A band of light across the front of a sweeping robot shows people what it is about to do. Design the lens that closes the opening and spreads the light.

- The opening goes through a flat plastic front, 3 thick. It is 20.8 high, 285 wide at the top and 267 at the bottom, with corner radii of 2 above and 9 below.
- A circuit board with a row of LEDs lies about 16 behind the front's outer face. The row should look like one band, not like separate dots.
- People mostly see it from above, standing, and from some metres ahead.
- The lens goes in from behind, and must not be pushed in or pulled out by hand or by a brush with a carton.
- Dust must not get in round it.
- Indoors, 5 to 35 °C; 3,000 a year.

Polycarbonate passes light and takes knocks, so the lens is moulded in it as a hollow bar. It must be a milky, diffusing grade: through a clear one, each LED would show as a dot. With the LEDs no more than about 15 apart, which is their distance from the face, their light then runs together into one band.

It fills the opening with about 0.4 all round. The face is barrelled to a radius of 24 and stands 2.5 proud in the middle and 0.4 at its edges, so the band also shows to someone who looks down on it. Behind the face the bar is hollow. This keeps the front between about 1.7 and 2.8 thick, where a solid bar would sink as it cools, and leaves the LEDs' light room to spread before it meets the face.

A flange, 1.5 thick, lies behind the front and is bonded to it. It is wider than the opening, so the lens can't come out forward, and the bond holds it against a push. Along the top the flange hardly overlaps the front, so adhesive must fill the gap there to keep dust out. The flange reaches 8 past the bar's upper corners, 3 below and 0.5 above. The sides are drafted by 3° outside and 10° in the hollow.

The model, in CadQuery:

```python
"""Light bar. A hollow diffuser with a barrelled face, bonded behind the fascia by its flange."""

import cadquery as cq

WALL = 3
BAR_TOP = 284
BAR_BOTTOM = 266
BAR_H = 20


def outline(bottom, top, height, bottom_radius, top_radius):
    """A symmetric trapezoid with rounded corners, from its half widths."""
    points = [
        (bottom, -height / 2),
        (top, height / 2),
        (-top, height / 2),
        (-bottom, -height / 2),
        (bottom, -height / 2),
    ]
    return (
        cq.Sketch()
        .polygon(points)
        .vertices("<Y")
        .fillet(bottom_radius)
        .reset()
        .vertices(">Y")
        .fillet(top_radius)
        .reset()
    )


bar = (
    cq.Workplane("XY", origin=(0, 0, -WALL))
    .placeSketch(outline(BAR_BOTTOM / 2, BAR_TOP / 2, BAR_H, 9, 1.5))
    .extrude(WALL + 3, taper=3)
)

# barrelled face
barrel = (
    cq.Workplane("YZ", origin=(0, 0, 2.5 - 24))
    .circle(24)
    .extrude((BAR_TOP + 10) / 2, both=True)
)
bar = bar.intersect(barrel)

# flange
flange = (
    cq.Workplane("XY", origin=(0, -1.25, -WALL - 1.5))
    .rect(BAR_TOP + 16, BAR_H + 3.5)
    .extrude(1.5)
    .edges("|Z")
    .fillet(1)
)
bar = bar.union(flange)

# hollow, open at the back
hollow = (
    cq.Workplane("XY", origin=(0, 0, -WALL - 1.5))
    .placeSketch(outline(BAR_BOTTOM / 2 - 1, BAR_TOP / 2 - 3, BAR_H - 4, 7, 1.5))
    .extrude(4.2, taper=10)
)
result = bar.cut(hollow)
```
